A caliper's beam is hardened, and our shop can only engrave soft steel, so the main scales need a carrier of their own. It is glued into a recess in the beam, 14 mm wide and 0.6 mm deep, open at both ends.

Measured from the fixed jaw's face, the recess runs from x = -18.5 to 391.5. Allow 0.05 mm for epoxy and keep the surface 0.05 mm below the beam's lands. At assembly the piece is pushed up to 0.5 mm either way to set zero.

Two verniers read against it, with their zeros 8 mm from the moving jaw's face. The lower has 20 divisions over 39 mm, the upper 8 over 15/16 inch, against sixteenths. The jaws open to 301 mm. The slider's lips hide the outer 0.2 mm of each long edge but do not touch it. It sees coolant mist and wiping. Quantity: 1,500 a year.

Recess depth less glue and set-back leaves 0.5 mm, a stock sheet thickness. I use stainless 430, laser-cut and left soft. At 409 x 13.8 mm the strip has 0.5 mm at each end for setting zero and 0.1 mm at each side.

Both scales are engraved in one set-up from one zero at x = 8, so their zeros agree. The metric scale runs to 340 mm, because the vernier's last line stands at 301 + 39 mm when fully open. The inch scale runs to 13 inches.

Lines are right-angled grooves 0.15 mm wide, 3 to 5 mm long by rank, starting at the edge that each vernier reads. With lines alone, the user would have to count them from zero, up to 300 mm. So each scale has engraved figures 1.5 mm high, at every 10 mm and every inch. The two rows fit in the 3.8 mm between the longest lines, 0.25 mm from the lines and 0.3 mm from each other. Satin chrome cuts glare, and black filling in the grooves and figures survives wiping better than ink on the surface.

CAD program (FreeCAD, mm):

```python
"""Scale strip. x = 0 is the fixed jaw's measuring face, y = 0 the centre line and z = 0 the underside."""

import FreeCAD as App
import Part
from FreeCAD import Vector

INCH = 25.4
LENGTH, BEAM_W = 410, 18
LAND = 2
JAW_W = 18.5
STRIP_T = 0.5
STRIP_SHIFT = 0.5
STRIP_PLAY = 0.1
STRIP_L, STRIP_W = LENGTH - 2 * STRIP_SHIFT, BEAM_W - 2 * (LAND + STRIP_PLAY)
ZERO = 8
LINE_W = 0.15
MM_SCALE = (ZERO, 1, 340, {10: 5, 5: 4, 1: 3})
INCH_SCALE = (ZERO, INCH / 16, 208, {16: 5, 4: 4, 1: 3})
FIGURE_SIZE = 2.1  # font size that makes the figures 1.5 high
FIGURE_Y = 0.9  # from the centre line to the middle of each row

# DejaVu Sans digits in font units. Each contour is a closed run of steps:
# (x, y) is a line to that point, six numbers are two control points and the end of a double curve.
FONT_UNITS = 2048
ADVANCE = 1303
ASCENT, DESCENT = 1901, 483
DIGITS = {
    "0": [
        [(902, 1520, 1167, 1123, 1167, 745), (1167, 368, 902, -29, 651, -29),
         (400, -29, 135, 368, 135, 745), (135, 1123, 400, 1520, 651, 1520)],
        [(495, 1360, 338, 1053, 338, 745), (338, 438, 495, 131, 651, 131),
         (808, 131, 965, 438, 965, 745), (965, 1053, 808, 1360, 651, 1360)],
    ],
    "1": [
        [(254, 170), (584, 170), (584, 1309), (225, 1237), (225, 1421), (582, 1493),
         (784, 1493), (784, 170), (1114, 170), (1114, 0), (254, 0)],
    ],
    "2": [
        [(1098, 170), (1098, 0), (150, 0), (150, 170),
         (265, 289, 662, 690, 713, 748), (810, 857, 887, 1008, 887, 1081),
         (887, 1200, 720, 1350, 586, 1350), (491, 1350, 280, 1284, 160, 1217),
         (160, 1421),
         (282, 1470, 494, 1520, 582, 1520), (814, 1520, 1090, 1288, 1090, 1094),
         (1090, 1002, 1021, 837, 930, 725), (905, 696, 637, 419, 393, 170)],
    ],
    "3": [
        [(976, 774, 1139, 578, 1139, 434), (1139, 213, 835, -29, 555, -29),
         (461, -29, 262, 8, 156, 45),
         (156, 240),
         (240, 191, 440, 141, 549, 141), (739, 141, 938, 291, 938, 434),
         (938, 566, 753, 715, 588, 715),
         (414, 715), (414, 881), (596, 881),
         (745, 881, 903, 1000, 903, 1112), (903, 1227, 740, 1350, 588, 1350),
         (505, 1350, 315, 1314, 201, 1276),
         (201, 1456),
         (316, 1488, 517, 1520, 606, 1520), (836, 1520, 1104, 1311, 1104, 1133),
         (1104, 1009, 962, 838, 831, 805)],
    ],
    "4": [
        [(721, 1493), (975, 1493), (975, 520), (1188, 520), (1188, 352), (975, 352),
         (975, 0), (774, 0), (774, 352), (100, 352), (100, 547)],
        [(774, 1317), (264, 520), (774, 520)],
    ],
    "5": [
        [(221, 1493), (1014, 1493), (1014, 1323), (406, 1323), (406, 957),
         (450, 972, 538, 987, 582, 987), (832, 987, 1124, 713, 1124, 479),
         (1124, 238, 824, -29, 551, -29), (457, -29, 262, 3, 158, 35),
         (158, 238),
         (248, 189, 440, 141, 547, 141), (720, 141, 922, 323, 922, 479),
         (922, 635, 720, 817, 547, 817), (466, 817, 305, 781, 221, 743)],
    ],
    "6": [
        [(1077, 1276),
         (1001, 1312, 846, 1350, 770, 1350), (570, 1350, 359, 1080, 344, 807),
         (403, 894, 581, 987, 688, 987), (913, 987, 1174, 714, 1174, 479),
         (1174, 249, 902, -29, 676, -29), (417, -29, 143, 368, 143, 745),
         (143, 1099, 479, 1520, 762, 1520), (838, 1520, 993, 1490, 1077, 1460)],
        [(540, 827, 381, 641, 381, 479), (381, 318, 540, 131, 676, 131),
         (812, 131, 971, 318, 971, 479), (971, 641, 812, 827, 676, 827)],
    ],
    "7": [
        [(168, 1493), (1128, 1493), (1128, 1407), (586, 0), (375, 0), (885, 1323), (168, 1323)],
    ],
    "8": [
        [(319, 827, 174, 1005, 174, 1133), (174, 1312, 429, 1520, 651, 1520),
         (874, 1520, 1128, 1312, 1128, 1133), (1128, 1005, 983, 827, 854, 795),
         (1000, 761, 1163, 563, 1163, 420), (1163, 203, 898, -29, 651, -29),
         (404, -29, 139, 203, 139, 420), (139, 563, 303, 761, 449, 795)],
        [(507, 709, 342, 555, 342, 420), (342, 285, 507, 131, 651, 131),
         (795, 131, 961, 286, 961, 420), (961, 555, 796, 709, 651, 709)],
        [(375, 998, 520, 868, 651, 868), (781, 868, 928, 998, 928, 1114),
         (928, 1230, 781, 1360, 651, 1360), (520, 1360, 375, 1230, 375, 1114)],
    ],
    "9": [
        [(225, 215),
         (301, 179, 457, 141, 532, 141), (732, 141, 943, 410, 958, 684),
         (900, 598, 722, 506, 614, 506), (390, 506, 129, 777, 129, 1012),
         (129, 1242, 401, 1520, 627, 1520), (886, 1520, 1159, 1123, 1159, 745),
         (1159, 392, 824, -29, 541, -29), (465, -29, 309, 1, 225, 31)],
        [(763, 664, 922, 850, 922, 1012), (922, 1173, 763, 1360, 627, 1360),
         (491, 1360, 332, 1173, 332, 1012), (332, 850, 491, 664, 627, 664)],
    ],
}


def lines(scale):
    """Place and length of each line of a graduation."""
    first, pitch, divisions, lengths = scale
    return [(first + i * pitch, next(size for every, size in lengths.items() if i % every == 0)) for i in range(divisions + 1)]


def vee_grooves(scale, width, y, z, way):
    """Right-angled grooves that start at y, z and run across the beam."""
    vee = [(0, -width / 2), (width, width / 2), (-width, width / 2), (0, -width / 2)]
    return [
        Part.Face(Part.makePolygon([Vector(x + dx, y, z + dz) for dx, dz in vee])).extrude(Vector(0, way * size, 0))
        for x, size in lines(scale)
    ]


def bezier(*poles):
    """Edge along a Bezier curve."""
    curve = Part.BezierCurve()
    curve.setPoles(list(poles))
    return curve.toShape()


def contour_wire(contour, origin, unit):
    """Closed wire of one contour of a digit."""
    edges = []
    last = origin + Vector(*contour[-1][-2:], 0) * unit
    for step in contour:
        points = [origin + Vector(px, py, 0) * unit for px, py in zip(step[::2], step[1::2])]
        if len(points) == 1:
            edges.append(Part.LineSegment(last, points[0]).toShape())
        else:
            middle = (points[0] + points[1]) * 0.5
            edges.append(bezier(last, points[0], middle))
            edges.append(bezier(middle, points[1], points[2]))
        last = points[-1]
    return Part.Wire(edges)


def engraving(text, size, depth, x, y, z):
    """Solids of a number, its line of type centred on x, y and sunk from z."""
    unit = size / FONT_UNITS
    left = x - len(text) * ADVANCE / 2 * unit
    base = y - (ASCENT - DESCENT) / 2 * unit
    solids = []
    for i, char in enumerate(text):
        origin = Vector(left + i * ADVANCE * unit, base, z)
        wires = [contour_wire(contour, origin, unit) for contour in DIGITS[char]]
        face = Part.makeFace(wires, "Part::FaceMakerBullseye")
        solids += face.extrude(Vector(0, 0, -depth)).Solids
    return solids


def figures(scale, every, step, y, z):
    """Figures at every so many lines of a graduation, counting up by step and as deep as the lines."""
    first, pitch, divisions, _ = scale
    return [
        solid
        for i in range(divisions // every + 1)
        for solid in engraving(str(i * step), FIGURE_SIZE, LINE_W / 2, first + i * every * pitch, y, z)
    ]


grooves = vee_grooves(MM_SCALE, LINE_W, -STRIP_W / 2, STRIP_T, 1) + vee_grooves(INCH_SCALE, LINE_W, STRIP_W / 2, STRIP_T, -1)
numbers = figures(MM_SCALE, 10, 10, -FIGURE_Y, STRIP_T) + figures(INCH_SCALE, 16, 1, FIGURE_Y, STRIP_T)
strip = Part.makeBox(STRIP_L, STRIP_W, STRIP_T, Vector(STRIP_SHIFT - JAW_W, -STRIP_W / 2, 0))
strip = strip.cut(Part.makeCompound(grooves + numbers))

result = strip
Part.show(result)
```
